A hand-turned shaft passes through a transformer's cover and drives a rack in the oil below. This part seals and guides it.

Datum: the cover's top face; the cover is steel, 6 thick.

- Shaft 13.94 across, fitted from below with two greased O-rings already on it. They are 15 across and sit at 7 and 14 above datum.
- Pinion: mid-height 57 below datum, top 49 below. The shaft needs 6 mm above it for a collar.
- The rack pushes sideways with 69 N. Backlash is only 0.2, so the pinion must not wander by more than 0.1.
- An index disc lies on top, its underside at 23, held by two M5 screws on a 30 mm circle.
- Permanently oil-tight in the cover. Rain above, oil at 30 kPa below. 500 a year.

Wander at the pinion decides the length. The bore guides the shaft from 40 below the cover's top face to 20 above it. With 0.06 of play, the pinion can stray 0.03 + 0.06 x 17 / 60 = 0.05 mm. A gland that ended at the cover's underside would guide over some 23 mm and let it stray 0.17.

It is turned from 304 bar, because rain reaches the upper mouth and rust there would cut the O-rings. The spigot, 25 across, goes through the cover; the head is 40 across and gives the weld a shoulder. Welding draws the bore, so it is reamed to 14 afterwards, and the M5 holes are tapped then too.

The O-rings are 1 mm wider than the bore. The lower mouth therefore opens to 16 over a length of 3, with edges rounded by 0.5, so the rings are squeezed in gently and not shaved. The upper mouth has the same form.

The part in build123d (millimetres):

```python
"""Gland."""

from build123d import *

SIDES = (-1, 1)
PITCH = {3: 0.5, 5: 0.8, 6: 1, 8: 1.25, 10: 1.5, 12: 1.75}
TAP_ROOM, DRILL_POINT = 3, 0.3  # a blind hole is drilled so many pitches beyond its thread; its point, in diameters
EDGE_BREAK = 0.5
SHAFT_D = 14
GLAND_D, GLAND_H, GLAND_SPIGOT, GLAND_MOUTH, GLAND_SCREW_R, GLAND_TAP_DEPTH = 40, 23, 25, 16, 15, 8
GLAND_Z = -43  # it bears the shaft right down to the pinion
GLAND_LEAD_IN, GLAND_BLEND = 3, 0.5  # both mouths are coned at 18 degrees and rounded for the greased O-rings, ISO 3601-2


def lower_edge(d, z, bevel=EDGE_BREAK):
    return [(d / 2 - bevel, z), (d / 2, z + bevel)]


def upper_edge(d, z, bevel=EDGE_BREAK):
    return [(d / 2, z - bevel), (d / 2 - bevel, z)]


def step(d, z, next_d):
    return [(d / 2, z), (next_d / 2, z)]


GLAND = [
    (GLAND_MOUTH / 2, GLAND_Z, GLAND_BLEND), *lower_edge(GLAND_SPIGOT, GLAND_Z), *step(GLAND_SPIGOT, 0, GLAND_D), *upper_edge(GLAND_D, GLAND_H),
    (GLAND_MOUTH / 2, GLAND_H, GLAND_BLEND), (SHAFT_D / 2, GLAND_H - GLAND_LEAD_IN, GLAND_BLEND), (SHAFT_D / 2, GLAND_Z + GLAND_LEAD_IN, GLAND_BLEND),
]


def outline(corners, plane=Plane.XZ):
    with BuildSketch(plane) as sketch:
        Polygon(*[corner[:2] for corner in corners], align=None)
        for u, v, *radius in corners:
            if radius:
                fillet(sketch.vertices().sort_by_distance((u, v, 0))[0], radius[0])
    return sketch.sketch


def turned(profile):
    with BuildPart() as part:
        revolve(outline(profile), Axis.Z)
    return part.part


def tapped_hole(d, depth):
    """What drill and tap take out below z = 0."""
    core, floor = d - PITCH[d], -depth - TAP_ROOM * PITCH[d]
    return turned([(0, 0), (0, floor - DRILL_POINT * core), (core / 2, floor), (core / 2, -depth), (d / 2, -depth), (d / 2, 0)])


with BuildPart() as gland:
    revolve(outline(GLAND), Axis.Z)
    hole = tapped_hole(5, GLAND_TAP_DEPTH)
    with Locations(*[(0, side * GLAND_SCREW_R, GLAND_H) for side in SIDES]):
        add(hole, mode=Mode.SUBTRACT)

result = gland.part
```
